Three nested compression springs balance a robot's arm, and one disc must gather their force and pass it to a pull rod. The springs measure 274, 218 and 174 mm outside, of 22, 17 and 13 mm wire; counted from the outer spring's end, the middle one ends 8 mm and the inner one 16 mm further in. They push with up to 11.4, 6.2 and 3.2 kN. The 40 mm rod comes through their middle, ends level with the outer spring's end and has an M20 thread; the springs push the disc away from it. The disc enters the can through a 284 mm mouth and moves 246 mm in a 300 mm bore. For service it must lie on a ring of 80 mm outside and 60 mm inside. Build 60 a year.

Everything here is round, so the piston is turned from C45 bar and blackened. It is 274 mm across, as wide as the outer spring. That passes the mouth with 5 mm to spare all round and stays 13 mm off the bore, so it never rubs.

Three steps, 228, 182 and 146 mm in diameter, stand inside the springs with 1 mm of play and keep the coils apart. Each is bevelled at the top to lead its spring on.

The disc under the outer spring is 20 mm thick. Even if it were only that thick everywhere, bending would average below 40 MPa across its diameter and peak at about 150 MPa round the bolt's hole, and C45 bar of this size yields at 240 MPa or more. A socket of 40.2 mm, 24 mm deep, centres the rod. A 22 mm hole in its floor takes an M20 bolt from behind, whose head holds the disc against the springs. The flat back lies on the service ring.

The model, in build123d:

```python
"""Piston."""

from collections import namedtuple
from functools import cache
from build123d import *

LEAD = 1  # lead-in chamfer of seats
PULL_ROD_D = 40
PISTON_D, PISTON_T, PISTON_STEP = 274, 20, 8
Spring = namedtuple("Spring", "outer wire coils hand free seat")  # seat: how much further in than the outer spring it ends
OUTER_SPRING, MIDDLE_SPRING, INNER_SPRING = (Spring(*sizes, 750 - k * PISTON_STEP, k * PISTON_STEP)
                                             for k, sizes in enumerate(((274, 22, 6.5, "right"), (218, 17, 8.5, "left"), (174, 13, 11, "right"))))
CLEAR = {3: 3.4, 4: 4.5, 5: 5.5, 6: 6.6, 8: 9, 10: 11, 12: 13.5, 16: 17.5, 20: 22, 24: 26}


def turned(outline):
    """A solid of revolution about Z from (radius, z) corners."""
    with BuildPart() as piece:
        with BuildSketch(Plane.XZ):
            Polygon(*outline, align=None)
        revolve(axis=Axis.Z)
    return piece.part


PILOTS_H = INNER_SPRING.seat + PISTON_STEP


def spring_pilots():
    """A step inside each spring, from the outer one in."""
    return [(s.outer / 2 - s.wire - 1 - dr, s.seat + dz) for s in (OUTER_SPRING, MIDDLE_SPRING, INNER_SPRING) for dr, dz in ((0, 0), (0, PISTON_STEP - 2), (2, PISTON_STEP))]


def piston_outline():
    """z = 0 on the outer spring's seat, which is level with the rod's end."""
    r, rod = PISTON_D / 2, PULL_ROD_D / 2 + 0.1
    return [(CLEAR[20] / 2, -PISTON_T), (r - 2, -PISTON_T), (r, 2 - PISTON_T), (r, 0), *spring_pilots(), (rod + LEAD, PILOTS_H), (rod, PILOTS_H - LEAD), (rod, 0), (CLEAR[20] / 2, 0)]


@cache
def make_piston():
    return turned(piston_outline())


result = make_piston()
```
